A 3 kN air piston must clamp a robot tool with about 12 kN through six 15 mm balls, which this cam spreads under a 45° ramp, and the tool must stay on if the air fails, when only a spring still pushes the cam out, with at least 95 N. Heights run from the mating face, positive toward the robot: ball centres lie at −12 mm, at a radius of 35.6 mm with the cam fully out, and must be able to fall to 28.7 mm once it has risen 20.5 mm; clamping happens 4 mm before fully out; the cam slides in a 57 mm bore that ends at +17 mm, may reach down to −27 mm, and is carried by a 35.94 mm aluminium rod ending at −17.5 mm in a chamfer 0.6 mm wide and 1.5 mm long, with three M5 threads and a 4 mm dowel on a 26.4 mm circle. Each ball presses with up to 2.8 kN, greased, friction about 0.08; 1,200 a year.

The ball contacts reach about 5.5 GPa, so the cam is 100Cr6, turned and drilled soft, hardened to 60 HRC, ground and thinly chromed. Even so the balls bed in once, by less than 0.01 mm.

Its outside works in stages, from the tip up:
- A rounded nose starts at 48.4 mm. Raised 20.5 mm, the tip stands 6 mm above the ball centres, which just lets the balls in to 28.7 mm.
- A parallel band of 54.2 mm, 2.7 mm long. Without air the balls rest here and cannot push the cam back, and the spring keeps it from drifting.
- An 8° taper, 9.8 mm long, for clamping. Friction is 4.6°, so it multiplies force without jamming. The last 4 mm of stroke hold 0.56 mm of ball travel for wear.
- A land of 56.95 mm that guides in the bore. Three flats let the room above breathe.

The rod enters a 36 mm socket 12 mm deep. Three M5 screws pass a 3 mm web, their heads inside a 6 mm recess, and a dowel hole sets the angle. The socket's corner radius is only 0.5 mm, because one of 0.8 mm would catch the edge of the rod's chamfer 0.02 mm before the rod seats on the web.

The model, in FreeCAD:

```python
"""Cam."""

import math

import FreeCAD as App
import Part
from FreeCAD import Vector

EDGE = 0.5  # lead-ins and broken edges
MOUTH = 0.3  # chamfer at small holes
LEAD = 1  # radial size of the cutter that makes the flats
CLEAR_M5 = 5.5
BALL_D = 15
BALL_R, BALL_Z = 35.6, -12  # centre, fully out
COLLAR_BORE = 57
CAM_TIP_Z, CAM_TIP_D, CAM_RECESS_D, CAM_RECESS_L, CAM_RECESS_CORNER = -26.5, 48.4, 40.4, 6, 1
CAM_HOLE_D, CAM_WEB = 12, 3
CAM_SCREW_R, CAM_SCREW_COUNT = 13.2, 3
CAM_DOWEL_HOLE = 4.2
CAM_DOWEL_ANGLE = -60
CAM_L, CAM_BAND_D, CAM_TAPER = 21, 54.2, 8
CAM_PLAY = 0.05  # of the guide land in the collar's bore
CAM_VENT_DEPTH, CAM_VENT_COUNT = 0.3, 3  # flats in the guide land
CAM_NOSE_L, CAM_LEAD_L = 4.4, 0.8
CAM_SEAT_CORNER = 0.5  # clears the chamfer on the rod's end
ROD_D = 36
CAM_D, CAM_TOP = COLLAR_BORE - CAM_PLAY, CAM_TIP_Z + CAM_L
CAM_FLOOR = CAM_TIP_Z + CAM_RECESS_L
ROD_END = CAM_FLOOR + CAM_WEB
TAPER = math.tan(math.radians(CAM_TAPER))
BALL_TOUCH = (
    BALL_R - BALL_D / 2 * math.cos(math.radians(CAM_TAPER)),
    BALL_Z + BALL_D / 2 * math.sin(math.radians(CAM_TAPER)),
)


def polar(r, angle):
    return r * math.cos(math.radians(angle)), r * math.sin(math.radians(angle))


def ring_of(r, count):
    return [polar(r, k * 360 / count) for k in range(count)]


def polyline(points):
    """Wire in the XZ plane through (r, z) points."""
    return Part.makePolygon([Vector(r, 0, z) for r, z in points])


def arc(start, middle, end):
    """Arc in the XZ plane through three (r, z) points."""
    return Part.Arc(*[Vector(r, 0, z) for r, z in (start, middle, end)]).toShape()


def tangent_arc(start, end, tangent):
    """Arc in the XZ plane that leaves start along tangent."""
    p, q = Vector(start[0], 0, start[1]), Vector(end[0], 0, end[1])
    chord = q - p
    bisector = Vector(tangent[0], 0, tangent[1]).normalize() + chord * (1 / chord.Length)
    middle = p + bisector * (chord.Length / bisector.Length**2)
    return Part.Arc(p, middle, q).toShape()


CAM_SCREWS = ring_of(CAM_SCREW_R, CAM_SCREW_COUNT)
CAM_DOWEL = polar(CAM_SCREW_R, CAM_DOWEL_ANGLE)
CAM_FACE = [
    (CAM_TIP_D / 2, CAM_TIP_Z),
    (CAM_BAND_D / 2 - CAM_LEAD_L * TAPER, CAM_TIP_Z + CAM_NOSE_L),
    (CAM_BAND_D / 2, CAM_TIP_Z + CAM_NOSE_L + CAM_LEAD_L),
    *((d / 2, BALL_TOUCH[1] + (d / 2 - BALL_TOUCH[0]) / TAPER) for d in (CAM_BAND_D, CAM_D)),
    (CAM_D / 2, CAM_TOP - EDGE),
]
CAM_NOSE = tangent_arc(CAM_FACE[1], CAM_FACE[0], (-TAPER, -1))


def make_cam():
    # Half section, with the rounds of the rod's seat and the recess drawn in
    sag = 1 - math.sqrt(0.5)
    seat = [
        (ROD_D / 2, ROD_END + CAM_SEAT_CORNER),
        (ROD_D / 2 - sag * CAM_SEAT_CORNER, ROD_END + sag * CAM_SEAT_CORNER),
        (ROD_D / 2 - CAM_SEAT_CORNER, ROD_END),
    ]
    recess = [
        (CAM_RECESS_D / 2 - CAM_RECESS_CORNER, CAM_FLOOR),
        (CAM_RECESS_D / 2 - sag * CAM_RECESS_CORNER, CAM_FLOOR - sag * CAM_RECESS_CORNER),
        (CAM_RECESS_D / 2, CAM_FLOOR - CAM_RECESS_CORNER),
    ]
    half = Part.Wire([
        polyline([
            *CAM_FACE[1:], (CAM_D / 2 - EDGE, CAM_TOP), (ROD_D / 2 + EDGE, CAM_TOP), (ROD_D / 2, CAM_TOP - EDGE), seat[0],
        ]),
        arc(*seat),
        polyline([seat[2], (CAM_HOLE_D / 2, ROD_END), (CAM_HOLE_D / 2, CAM_FLOOR), recess[0]]),
        arc(*recess),
        polyline([
            recess[2], (CAM_RECESS_D / 2, CAM_TIP_Z + MOUTH), (CAM_RECESS_D / 2 + MOUTH, CAM_TIP_Z), CAM_FACE[0],
        ]),
        CAM_NOSE,
    ])
    cam = Part.Face(half).revolve(Vector(0, 0, 0), Vector(0, 0, 1), 360)

    for x, y in CAM_SCREWS:
        cam = cam.cut(Part.makeCylinder(CLEAR_M5 / 2, CAM_WEB, Vector(x, y, CAM_FLOOR)))

    x, y = CAM_DOWEL
    r = CAM_DOWEL_HOLE / 2
    cam = cam.cut(Part.makeCylinder(r, CAM_WEB, Vector(x, y, CAM_FLOOR)))
    cam = cam.cut(Part.makeCone(r, r + MOUTH, MOUTH, Vector(x, y, ROD_END - MOUTH)))

    # Flats by which the room above the cam breathes
    flat = Part.makeBox(LEAD, CAM_D / 2, CAM_L, Vector(CAM_D / 2 - CAM_VENT_DEPTH, -CAM_D / 4, CAM_TIP_Z))
    for k in range(CAM_VENT_COUNT):
        angle = CAM_DOWEL_ANGLE + k * 360 / CAM_VENT_COUNT
        cam = cam.cut(flat.rotated(Vector(0, 0, 0), Vector(0, 0, 1), angle))
    return cam


result = make_cam()
Part.show(result)
```
